- Last link of a prosthetic finger, used bare to press, hook and pinch.
- Datum: the joint's pin axis; z toward the tip, palm side -y.
- Pin: 2 mm, across a 7 mm slot in the link before. Travel 0 to 90°. That link has a stop bar in its slot, its face 1.45 in front of the pin axis, for the straight position.
- A 0.8 mm closing tendon leaves the link before at 4.2 in front of the pin and ends here, pulling up to 79 N.
- A 1 mm cord passes 3.5 behind the pin and also ends here, pulling up to 200 N.
- Both cords arrive with spliced eyes, and must be replaceable.
- Tip load 6.5 N. Dry indoor use.
- Yearly need: 100.

Both cords have to end inside a part the size of a thimble, so one pin takes both eyes. It is 2 × 10 mm, pressed across the hollow 14 mm above the joint. Together the cords pull about 280 N. Each end of the pin sits in 2.4 mm of metal, of which the lead-in on one side leaves 2.0, so the seat sees 140 / (2 × 2.0) = 35 MPa. The pin is shorter than the tip is wide, so its ends stay below the surface. A smaller hole on the far side lets a punch drive it out. Both seats are drilled and reamed last, to 2 mm H7, and the pin's shank is 2 mm h8, so that it slides in. Seats of 1.95 mm would be 0.05 under the pin, which would stretch the metal round them by 0.05 / 2 = 2.5% and could crack it. Only a straight knurl of 2.05 mm on the pin's outer 2 mm grips.

The body is A356, investment cast hollow with 1.2 mm walls. It is 21 mm long from the pin and narrows from 13.3 to 11.8 mm. A 5.2 mm bore in the end supports the casting core and shows the eyes while the pin goes in.

The tongue is 5.6 wide. With a bush flange on each side it measures 6.6 in the 7 mm slot. A nose under it meets the stop bar. The tendon enters over a lip of 4 mm radius. A 2 mm hole runs from front to back near the end.

The model, in CadQuery:

```python
"""Broad fingertip."""

import math
import cadquery as cq

TENDON_D = 0.8
CORD_D = 1
SHOULDER = 5.3  # from the pin to the outer link's shoulder
TONGUE = 4.6  # radius of the tongue on the palm side
FLOOR = 7.1  # from the pin to the floor of the fork
LIP = 9.6  # from the pin to where the outer link's channel begins to flare
BACK = 3.5  # lever of the cord behind the pin
WALL = 1.2
SHOULDER_T = 1.4
TIP_TONGUE_W = 5.6
TONGUE_PLAY = 0.5
NOSE_FRONT = -1.4
NOSE_BACK = 0.8
BUSH_D = 3.5
PIN_MOUTH = 0.5
PIN_STEP = 0.5
ANCHOR, PIN_BOSS_D = (2, 10), 4.4  # diameter and length of the anchor pin
CHANNEL_D = 1.6
LIP_R = 4
LANE_W = 1.2
LANE_END = -112
CORE_PRINT = 2.5
ARCH_H = 3
TIP_L = 21
TIP_BASE_D = 13.3
BROAD_TIP_D = 11.8
TIP_BORE = 5.2
TIP_END_T = 2
TIP_HOLE_D, TIP_HOLE_Z, TIP_BACK_Z, ANCHOR_Z, TIP_LEVER = 2, 16.8, 9.5, 14, 3.3


def polar(r, angle):
    return r * math.cos(math.radians(angle)), r * math.sin(math.radians(angle))


def bore(x0, x1, z, d):
    """A straight hole along x."""
    return cq.Workplane("YZ", origin=(x0, 0, z)).circle(d / 2).extrude(x1 - x0)


def side_polygon(*corners, width=30.0):
    """A side profile in y and z, extruded evenly about x."""
    return cq.Workplane("YZ").polyline(corners).close().extrude(width / 2, both=True)


def side_box(y0, z0, y1, z1):
    return side_polygon((y0, z0), (y1, z0), (y1, z1), (y0, z1))


def pin_mouth(pin, z):
    """The cast lead-in of a pin's seat."""
    r, mouth, entry = pin[0] / 2 - 0.1, (pin[0] + PIN_MOUTH) / 2, pin[1] / 2
    return (
        cq.Workplane("XZ", origin=(0, 0, z))
        .polyline([(-entry - 7, 0), (0.6 - entry, 0), (0.6 - entry, r), (-entry - 0.1, mouth), (-entry - 7, mouth)])
        .close()
        .revolve(360, (0, 0, 0), (1, 0, 0))
    )


def lip(start, ahead, beyond):
    """A channel's mouth. Its palm side falls away in an arc, on which the tendon bends."""
    plane = cq.Plane(start, cq.Vector(0, -1, 0) + ahead * ahead.y, ahead)
    sections = []
    for angle in (0, 15, 30, 45, 60):
        sag, length = polar(LIP_R, angle)
        sections.append(
            cq.Wire.makeEllipse(
                (CHANNEL_D + LIP_R - sag) / 2 + 0.05,
                CHANNEL_D / 2 + (LIP_R - sag) / 6 + 0.04,
                plane.toWorldCoords(((LIP_R - sag) / 2, 0, length)),
                plane.zDir,
                plane.xDir,
            )
        )
    mouth = cq.Workplane(obj=cq.Solid.makeLoft(sections))
    return mouth.union(cq.Workplane(obj=cq.Solid.extrudeLinear(sections[-1], [], ahead * beyond)))


def finger_tongue():
    sole = TONGUE_PLAY - FLOOR
    heel = polar(TONGUE - 0.2, -35)
    half = TIP_TONGUE_W / 2
    nose = (
        cq.Workplane("YZ")
        .moveTo(*heel)
        .lineTo(0, 0)
        .lineTo(NOSE_FRONT, 0)
        .lineTo(NOSE_FRONT, sole + 0.2)
        .lineTo(NOSE_BACK, sole + 0.1)
        .sagittaArc(heel, -0.3)
        .close()
        .extrude(half, both=True)
    )
    return (
        cq.Workplane("YZ")
        .circle(TONGUE)
        .extrude(half, both=True)
        .union(cq.Workplane("YZ").center(0, SHOULDER / 2).rect(2 * TONGUE, SHOULDER).extrude(half, both=True))
        .union(nose)
    )


def back_lane():
    """The groove in which the back cord wraps round the pin; it leads through the shoulder into the hollow."""
    r, out, top = BACK - CORD_D / 2, FLOOR + 0.5, SHOULDER + SHOULDER_T + 0.5
    first, last = r - 1.6, r + 0.6
    start, end = polar(r, LANE_END), (first, math.sqrt(r * r - first * first))
    run = polar(TONGUE, LANE_END - 90)
    ramp = (start[0] + run[0], start[1] + run[1])
    return (
        cq.Workplane("YZ")
        .moveTo(*start)
        .threePointArc((r, 0), end)
        .lineTo(first, top)
        .lineTo(last, top)
        .lineTo(last, SHOULDER)
        .lineTo(out, SHOULDER)
        .lineTo(out, -out)
        .lineTo(ramp[0], -out)
        .lineTo(*ramp)
        .close()
        .extrude(LANE_W / 2, both=True)
    )


def arch(depth):
    """The bevel on a shoulder's palm side, in which the tendon's channel opens."""
    y, z = -TONGUE, SHOULDER
    notch = side_polygon((y, z - 1), (y, z), (2 * -depth - y, z + 2 * ARCH_H + 1), (2 * -depth - y, z - 1))
    return notch.intersect(cq.Workplane("XZ", origin=(0, 0, z)).circle(ARCH_H + 0.3).extrude(20))


def fingertip(end_d):
    """Both cords end in the bore, where the anchor pin is pressed through their eyes."""
    # The tendon's way from its lip to the anchor pin.
    low = cq.Vector(0, -TIP_LEVER, LIP)
    high = cq.Vector(0, -(ANCHOR[0] + TENDON_D) / 2, ANCHOR_Z)
    along = (high - low).normalized()
    r, flat = TIP_BORE / 2, TONGUE
    roof, sole = TIP_L - TIP_END_T, SHOULDER + SHOULDER_T

    # the outside
    back = side_polygon((flat, 0), (flat, TIP_BACK_Z - 1), (TIP_BASE_D / 2, TIP_BACK_Z), (TIP_BASE_D / 2 + 1, 0))
    pattern = (
        cq.Workplane("XZ")
        .moveTo(TIP_BASE_D / 2, SHOULDER)
        .threePointArc(((TIP_BASE_D + end_d) / 4 + 0.25, (SHOULDER + TIP_L) / 2), (end_d / 2, TIP_L - 0.3))
        .lineTo(end_d / 2 - 0.3, TIP_L)
        .lineTo(0, TIP_L)
        .lineTo(0, SHOULDER)
        .close()
        .revolve(360, (0, 0, 0), (0, 1, 0))
        .cut(back)
        .union(finger_tongue())
        .cut(pin_mouth(ANCHOR, ANCHOR_Z))
    )

    # the hollow and the cords' ways
    hollow = (
        cq.Workplane("XZ")
        .polyline([
            (0, sole),
            (TIP_BASE_D / 2 - WALL, sole),
            ((TIP_BASE_D + end_d) / 4 + 0.2 - WALL, (SHOULDER + TIP_L) / 2),
            (end_d / 2 + 0.2 - WALL, roof),
            (r, roof),
            (r, TIP_L - 0.3),
            (r + 0.3, TIP_L),
            (r + 0.3, TIP_L + CORE_PRINT),
            (0, TIP_L + CORE_PRINT),
        ])
        .close()
        .revolve(360, (0, 0, 0), (0, 1, 0))
        .cut(side_box(-15, 0, low.y + 0.2, low.z + 0.6))
        .cut(side_box(flat - WALL, 0, 15, TIP_BACK_Z + WALL))
        .cut(bore(r, 12, ANCHOR_Z, PIN_BOSS_D))
        .cut(bore(-12, -r, ANCHOR_Z, PIN_BOSS_D))
    )
    channel = (
        cq.Workplane(cq.Plane(low - along * 0.1, normal=along))
        .circle(CHANNEL_D / 2)
        .extrude((high - low).Length / 2 + 0.2)
    )
    tip = pattern.cut(hollow)
    for way_through in (back_lane(), channel, lip(low, along * -1, 2), arch(TIP_BASE_D / 2)):
        tip = tip.cut(way_through)

    # The bush's seat
    half = TIP_TONGUE_W / 2
    tip = tip.cut(bore(-half, half + 0.5, 0, BUSH_D))

    # A seat, reamed to the pin's own size, down to the shoulder that stops the pin; only the pin's knurl grips.
    # The smaller hole beyond lets a punch in.
    d, half = ANCHOR[0], ANCHOR[1] / 2
    tip = tip.cut(bore(-half, half + 4, ANCHOR_Z, d - PIN_STEP)).cut(bore(-half, half, ANCHOR_Z, d))

    cross_hole = (
        cq.Workplane("XZ", origin=(0, 0, TIP_HOLE_Z)).circle(TIP_HOLE_D / 2).extrude(TIP_BASE_D / 2, both=True)
    )
    return tip.cut(cross_hole)


result = fingertip(BROAD_TIP_D)
```
